- Pivot of a limit switch's roller arm; it also drives the plunger that works the contacts.
- Datum: where the plunger's axis crosses the shaft's. The housing has a 9 mm bore from 20.4 mm forward to 10.7 mm back, open between 6.8 mm each side.
- Plunger: flat crown 6.6 mm wide along the shaft, pushed up with 26 to 45 N. It must drop 1.6 mm at 25° to 35° and about 3.4 mm at 60°, either way, and recentre the arm. Its rest height is open, up to 1.5 mm above the axis.
- Arm bracket: 24 radial serrations of 60°, 4.6 to 9.1 mm across, mid-plane 20.7 mm forward, held by an M4 screw reaching 6 mm in.
- Stop pin: 2.5 mm dowel, pressed across, parallel to the plunger with the arm at rest, 5.5 mm forward.
- Seal: 7 x 1.2 mm O-ring, squeezed 10 to 30%.
- 4.2 N·m between bracket and pin; splashes; 100,000 a year.

Splash-proof, threaded, milled and needed in quantity: that points to free-cutting 303 stainless, turned from bar to 8.94 mm.

The cam is a flat 6.9 mm long, facing down 1 mm above the axis. Its edges have a 1 mm radius, centred 2.8 mm to each side and 2 mm up. The crown drops 1.6 mm at 29° and 3.4 mm at 60°, and the leverage never falls below the 2.8 mm it has at rest, so the arm is still driven home from full swing. The notch's shoulders also keep the crown from turning.

The ring groove has a 7 mm root, which leaves 1.0 mm for a 1.2 mm cord, a squeeze of 17%. Torsion there is 4,200 / 67 = 63 MPa. The screw hole, drilled 8.9 mm deep, ends 1.7 mm before the groove, so the two never weaken the same section.

The pin hole is 2.49 mm, reamed to between 2.485 and 2.495 mm. A ground 2.5 mm dowel measures 2.502 to 2.508 mm, so the two overlap by 0.007 to 0.023 mm, a press fit. In a 2.47 mm hole they would overlap by over 0.03 mm, and the pin could seize on its way in or bulge the 0.8 mm wall to the notch. Small chamfers on the ends help the O-ring on.

The part in CadQuery (millimetres):

```python
"""Shaft."""

from math import hypot, radians, tan
import cadquery as cq

M4 = 4
M4_PITCH = 0.7
BORE_D = 9
CAM_ARM = 2.8
CAM_R = 1
CAM_RISE = 1
SHAFT_D, SHAFT_END, SHAFT_CHAMFER, CAM_W = BORE_D - 0.06, 9.8, 0.3, 6.9
TEETH, TEETH_D, TOOTH_ANGLE, CREST = 24, (4.6, 9.1), 60, 0.25  # face serrations of shaft and bracket: steps of 15 degrees, without play
ROOT_SLOPE = tan(radians(90 / TEETH)) / tan(radians(TOOTH_ANGLE / 2))
SINK_D = TEETH_D[0] + 2 * CREST
TAPPED_L = 7.2
DRILLED_L = 8.9
RING_Y = -9.5
RING_GROOVE = 1.6
RING_ROOT = 7
PIN_HOLE = 2.49  # reamed, 2.485 to 2.495, for the press fit of a ground 2.5 mm dowel
PIN_Y = -5.5
LEVER_FACE = -27.9
LEVER_T = 1.9
BRACKET_T = 1.52
DISH_DEPTH = 3.8
WEB_Y = LEVER_FACE + LEVER_T
SHOULDER_Y = WEB_Y + DISH_DEPTH + BRACKET_T
SHAFT_TIP = SHOULDER_Y - CREST


def upright(y):
    """The sketch plane at depth y: x to the right, z up, facing forward."""
    return cq.Workplane("XZ", origin=(0, y, 0))


def serration():  # a groove that deepens from the middle of the pitch plane outward
    inner, outer = TEETH_D[0] / 2 - 0.05, TEETH_D[1] / 2 + 0.05
    root_y = SHOULDER_Y + outer * ROOT_SLOPE
    half_width = tan(radians(TOOTH_ANGLE / 2))
    profile = cq.Wire.makePolygon(
        [
            cq.Vector(outer, root_y, 0),
            cq.Vector(outer, root_y - 1, half_width),
            cq.Vector(outer, root_y - 1, -half_width),
        ],
        close=True,
    )
    run = (outer - inner) / hypot(1, ROOT_SLOPE)
    groove = cq.Solid.extrudeLinear(profile, [], cq.Vector(-run, -run * ROOT_SLOPE, 0))
    return cq.Workplane(obj=groove)


shaft = (
    upright(SHAFT_END)
    .circle(SHAFT_D / 2)
    .extrude(SHAFT_END - SHAFT_TIP)
    .edges("%CIRCLE")
    .chamfer(SHAFT_CHAMFER)
)
shaft = shaft.cut(
    upright(RING_Y).circle(SHAFT_D).circle(RING_ROOT / 2).extrude(RING_GROOVE / 2, both=True)
)

groove = serration()
for i in range(TEETH):
    shaft = shaft.cut(groove.rotate((0, 0, 0), (0, 1, 0), i * 360 / TEETH))

# The cam: a flat with round edges
cam = (
    upright(0)
    .center(0, CAM_RISE + SHAFT_D / 2)
    .rect(2 * (CAM_ARM + CAM_R), SHAFT_D)
    .extrude(CAM_W, both=True)
    .edges("|Y")
    .fillet(CAM_R)
)
shaft = shaft.cut(
    upright(0).rect(2 * SHAFT_D, 2 * SHAFT_D).extrude(CAM_W / 2, both=True).cut(cam)
)

tip = cq.Workplane("ZX", origin=(0, SHAFT_TIP, 0))
shaft = (
    shaft.cut(tip.circle(SINK_D / 2).extrude(1, taper=45))
    .cut(tip.circle(M4 / 2).extrude(TAPPED_L))
    .cut(tip.circle((M4 - M4_PITCH) / 2).extrude(DRILLED_L))
)
shaft = shaft.cut(
    cq.Workplane("XY", origin=(0, PIN_Y, 0)).circle(PIN_HOLE / 2).extrude(SHAFT_D, both=True)
)

result = shaft
```
